This arm carries the upper jaw of a pneumatic toggle clamp and swings 120°. Datum: pivot axis; x forward, z up the shut arm, mm.

- Pivot bush: 18 outside, 20 long.
- Link pin's bush: 20 outside, 12 long, at x 26, z 15. Links with eyes of 11 radius turn on both sides, inner faces 12.3 apart.
- Head's cheeks: 21.3 apart, with a thrust washer 22 × 0.5 on each side of the hub.
- Jaw: seats on x 6, on an end 20 wide and 28 deep, tip z 158.5. Holes along x: 6 H7, 9, 6 H7, 9 at 15 pitch, first 9 from the tip.
- Stop button: on a face at x 2, z 54; stud 6.02 × 4.5.
- Sheet guard: on the front, 32.5 from the pivot, facing 8° upward; two M3, 8 apart, 36 up that face.

The panel pushes up at x −53.5 with 4.7 kN, statically 24.3 kN. Weld spatter. 1,000 a year.

Hub, crank and jaw seat are one piece, so no joint sits between them. The shape has three thicknesses, which suits an investment casting in 42CrMo4, milled only on its working faces and on the flanks of neck and shank.

The hub is 20 mm wide for its bush. The crank is a 12 mm web with the links beside it, and the neck above is cut back up to z 27, 1 mm clear of their eyes. The neck, and the shank from there to the jaw's seat, are 20 mm thick, flush with the hub and 0.65 mm from each cheek.

The neck is weakest at the stop button's hole. At 4.7 kN it sees 4,700 × 68.2 / 1,586, plus 10 MPa of pull: about 210 MPa. At 24.3 kN it sees about 1,100 MPa, and the shank, 22 × 20 mm, sees 24,300 × 70.5 / 1,613, plus 55 MPa of pull: about 1,120 MPa. A neck of 17 mm would see about 1,350 MPa, past yield even at 45 HRC, which is about 1,300 MPa. The jaw's seat sees more at its lower screw hole, z 104.5, where 11 × 28 mm is left: 24,300 × 73.5 / 1,437, plus 79 MPa of pull, about 1,320 MPa, which is too much for 45 HRC. So the arm is hardened to 48 HRC, which is about 1,400 MPa, and holds the static load with 6% to spare. An 8 mm radius leads the jaw's seat into the neck on the stretched side.

Bores and dowel holes are ground after hardening. A 10 mm cross hole passes through at z 94.

The model, in OpenSCAD:

```openscad
// Arm, 42CrMo4 hardened to 48 HRC.

$fn = 96;
eps = 0.01;

PITCH = 0.5;  // M3
CLEARANCE = 9;  // M8
DRILL_POINT = 140;
LEAD_IN = 0.4;  // chamfer at the mouths of tapped and reamed holes
PIVOT_X = 144.5;  // in the clamp head's coordinates, as are CROSS_X, TRACK_Z and STOP_Z; the arm is drawn from the pivot
PIVOT_Z = 10;
CRANK = 30;  // between pin centres
LINK = 38;
CROSS_X = 171.2;  // cross pin with the clamp shut, 1 degree and 0.7 mm past dead centre
TRACK_Z = -13;
PIVOT_D = 16;
CRANK_JOURNAL = 18;
BUSH_WALL = 1;
WEB_T = 12;
HUB_T = 20;
HUB_BORE = PIVOT_D + 2 * BUSH_WALL;
CRANK_BORE = CRANK_JOURNAL + 2 * BUSH_WALL;
REACH = norm([CROSS_X - PIVOT_X, TRACK_Z - PIVOT_Z]);
CRANK_ANGLE = atan2(TRACK_Z - PIVOT_Z, CROSS_X - PIVOT_X)
    + acos((CRANK * CRANK + REACH * REACH - LINK * LINK) / (2 * CRANK * REACH));
CRANK_X = CRANK * cos(CRANK_ANGLE);  // from the pivot
CRANK_Z = CRANK * sin(CRANK_ANGLE);
STOP_Z = 64;
ARM_X0 = 6;
ARM_X1 = 34;
ARM_TIP = 158.5;
ARM_ROOT = 83.5;
ARM_W = 20;  // standard arm pad 20 x 28, left as cast between the heights of ARM_RELIEF
ARM_CAST_W = 18.5;
ARM_RELIEF = [112, 144.5];
SHANK_X1 = 28;
NECK_X0 = 2;
NECK_X1 = 26.5;
NECK_TOP = 60;
NECK_BLEND = 8;  // the tooling face runs out into the neck, where the arm bends most
HUB_R = 13;
LOBE_R = 12.5;
THROAT_R = 20;
THROAT_Z = 42;
NAPE_R = 40;
NAPE_X = NECK_X1 + NAPE_R - 0.5;
NAPE_Z = 51;
RELIEF_Z = 27;  // room for the links
RELIEF_R = 9;
GUARD_LEAN = 8;
GUARD_ROOT = 29;
ROOT_R = 8;
GUARD_SEAT = NAPE_X * cos(GUARD_LEAN) + NAPE_Z * sin(GUARD_LEAN) - NAPE_R;
GUARD_SCREW_Y = 4;
GUARD_SCREW_Z = 36;
GUARD_THREAD = 6;
ARM_HOLE_END = 9;  // standard arm pattern: 6 H7 and 9 in turn
ARM_HOLE_PITCH = 15;
ARM_DOWELS = [for (k = [0, 2]) ARM_TIP - ARM_HOLE_END - k * ARM_HOLE_PITCH];
ARM_SCREWS = [for (k = [1, 3]) ARM_TIP - ARM_HOLE_END - k * ARM_HOLE_PITCH];
ARM_CROSS_HOLE = [20, 94];
ARM_CROSS_D = 10;
BUTTON_STUD_D = 6;
BUTTON_HOLE = 5.5;
BLEND_Z = NECK_TOP + sqrt(pow(NECK_BLEND, 2) - pow(NECK_BLEND - ARM_X0 + NECK_X0, 2));  // where the blend meets the tooling face

function unit(v) = v / norm(v);

function arc(centre, r, start, turn) =
    let (n = max(1, ceil(abs(turn) / 2)))
    [for (i = [0 : n]) centre + r * [cos(start + turn * i / n), sin(start + turn * i / n)]];

// An arc of radius r that rounds the corner at spot, between the points before and after it.
function corner_arc(before, spot, after, r) =
    let (
        back = unit(before - spot),
        on = unit(after - spot),
        half = acos(back * on) / 2,
        centre = spot + unit(back + on) * r / sin(half),
        from = spot + back * r / tan(half) - centre,
        to = spot + on * r / tan(half) - centre,
        start = atan2(from.y, from.x),
        turn = (atan2(to.y, to.x) - start + 540) % 360 - 180
    )
    arc(centre, r, start, turn);

// Lines through the corners [u, v], with an arc at each corner [u, v, radius].
function rounded_path(corners) =
    let (n = len(corners), spots = [for (c = corners) [c[0], c[1]]])
    [for (k = [0 : n - 1])
        each len(corners[k]) == 2
            ? [spots[k]]
            : corner_arc(spots[(k + n - 1) % n], spots[k], spots[(k + 1) % n], corners[k][2])];

// A closed line drawn anticlockwise round circles [u, v, radius]: a negative radius is a hollow, 0 a corner.
function belt_path(circles) =
    let (
        n = len(circles),
        spans = [for (k = [0 : n - 1])
            let (a = circles[k], b = circles[(k + 1) % n], du = b[0] - a[0], dv = b[1] - a[1])
            atan2(dv, du) - acos((a[2] - b[2]) / norm([du, dv]))]
    )
    [for (k = [0 : n - 1])
        let (
            c = circles[k],
            start = spans[(k + n - 1) % n],
            turn = ((spans[k] - start) % 360 + 360) % 360 - (c[2] < 0 ? 360 : 0)
        )
        each c[2] == 0 ? [[c[0], c[1]]] : arc([c[0], c[1]], c[2], start, turn)];

// The sketch plane (x, z) that lies y toward the viewer from the arm's mid-plane.
module flank(y) {
    rotate([90, 0, 0]) translate([0, 0, y]) children();
}

function point_of(d) = d / 2 / tan(DRILL_POINT / 2);

// A drilled or reamed hole with the drill's point below its depth.
module drilled(d, depth, lead) {
    rotate_extrude()
        polygon([[0, eps], [d / 2 + lead, eps], [d / 2 + lead, 0], [d / 2, -lead],
                 [d / 2, -depth], [0, -depth - point_of(d)]]);
}

// A tapped hole: the thread at its major diameter, and the tap drill beyond it.
module tapped(d, depth, pitch) {
    core = d - pitch;
    deep = depth + 1.6 * pitch;
    lead = min(LEAD_IN, d / 12);
    rotate_extrude()
        polygon([[0, eps], [d / 2 + lead, eps], [d / 2 + lead, 0], [d / 2, -lead], [d / 2, -depth],
                 [core / 2, -depth], [core / 2, -deep], [0, -deep - point_of(core)]]);
}

module reamed_through(d, length, lead = LEAD_IN, far_lead = LEAD_IN) {
    far = far_lead > 0
        ? [[d / 2, far_lead - length], [d / 2 + far_lead, -length], [d / 2 + far_lead, -length - eps]]
        : [[d / 2, -length - eps]];
    rotate_extrude()
        polygon(concat([[0, eps], [d / 2 + lead, eps], [d / 2 + lead, 0], [d / 2, -lead]],
                       far, [[0, -length - eps]]));
}

module neck_outline() {
    u = GUARD_SEAT + ROOT_R;
    root = [u * cos(GUARD_LEAN) - GUARD_ROOT * sin(GUARD_LEAN),
            u * sin(GUARD_LEAN) + GUARD_ROOT * cos(GUARD_LEAN)];
    polygon(belt_path([
        [NECK_X1, NECK_TOP, 0], [NECK_X0, NECK_TOP, 0], [NECK_X0 - THROAT_R, THROAT_Z, -THROAT_R],
        [0, 0, HUB_R], [CRANK_X, CRANK_Z, LOBE_R], [root.x, root.y, -ROOT_R], [NAPE_X, NAPE_Z, -NAPE_R]
    ]));
}

module link_room() {
    difference() {
        polygon(rounded_path([[0, 0], [HUB_R, 0], [HUB_R, RELIEF_Z, RELIEF_R],
                              [50, RELIEF_Z], [50, -30], [0, -30]]));
        circle(HUB_R);
    }
}

module bar_outline() {
    difference() {
        polygon(rounded_path([
            [NECK_X0, NECK_TOP], [SHANK_X1, NECK_TOP], [SHANK_X1, ARM_ROOT - 2], [ARM_X1, ARM_ROOT, 3],
            [ARM_X1, ARM_TIP, 1.5], [ARM_X0, ARM_TIP, 1.5], [ARM_X0, BLEND_Z], [NECK_X0, BLEND_Z]
        ]));
        translate([ARM_X0 - NECK_BLEND, BLEND_Z]) circle(NECK_BLEND);
    }
}

// The arm without its holes.
module arm_body() {
    low = ARM_RELIEF[0];
    high = ARM_RELIEF[1];
    cast = ARM_CAST_W / 2;
    pad = ARM_W / 2;
    side = [
        [HUB_T / 2, -HUB_R - 1],  // the neck is as thick as the hub, for the static load
        [pad, NECK_TOP], [pad, low], [cast, low + 1], [cast, high - 1], [pad, high],
        [pad, ARM_TIP - 1], [pad - 1, ARM_TIP]
    ];
    difference() {
        intersection() {
            flank(0) linear_extrude(2 * ARM_W, center = true) {
                bar_outline();
                neck_outline();
            }
            rotate([90, 0, 90]) linear_extrude(4 * ARM_X1, center = true)
                polygon(concat(side, [for (i = [len(side) - 1 : -1 : 0]) [-side[i].x, side[i].y]]));
        }
        for (y = [WEB_T / 2, -WEB_T / 2 - HUB_T])
            flank(y) linear_extrude(HUB_T) link_room();
    }
}

module arm() {
    difference() {
        arm_body();

        for (hole = [[[0, 0], HUB_BORE, HUB_T],
                     [[CRANK_X, CRANK_Z], CRANK_BORE, WEB_T],
                     [ARM_CROSS_HOLE, ARM_CROSS_D, ARM_W]])
            translate([hole[0].x, -hole[2] / 2, hole[0].y]) rotate([90, 0, 0])
                reamed_through(hole[1], hole[2]);

        for (z = ARM_DOWELS)
            translate([ARM_X0, 0, z]) rotate([0, -90, 0])
                reamed_through(6, ARM_X1 - ARM_X0, far_lead = 0);

        for (z = ARM_SCREWS)
            translate([ARM_X0 - eps, 0, z]) rotate([0, 90, 0])
                cylinder(d = CLEARANCE, h = ARM_X1 - ARM_X0 + 2 * eps);

        translate([NECK_X0, 0, STOP_Z - PIVOT_Z]) rotate([0, -90, 0])
            drilled(BUTTON_STUD_D, BUTTON_HOLE, LEAD_IN);

        // From the pivot, with x square to the guard's seat.
        rotate([0, -GUARD_LEAN, 0])
            for (side = [-1, 1])
                translate([GUARD_SEAT, side * GUARD_SCREW_Y, GUARD_SCREW_Z]) rotate([0, 90, 0])
                    tapped(3, GUARD_THREAD, PITCH);
    }
}

arm();
```
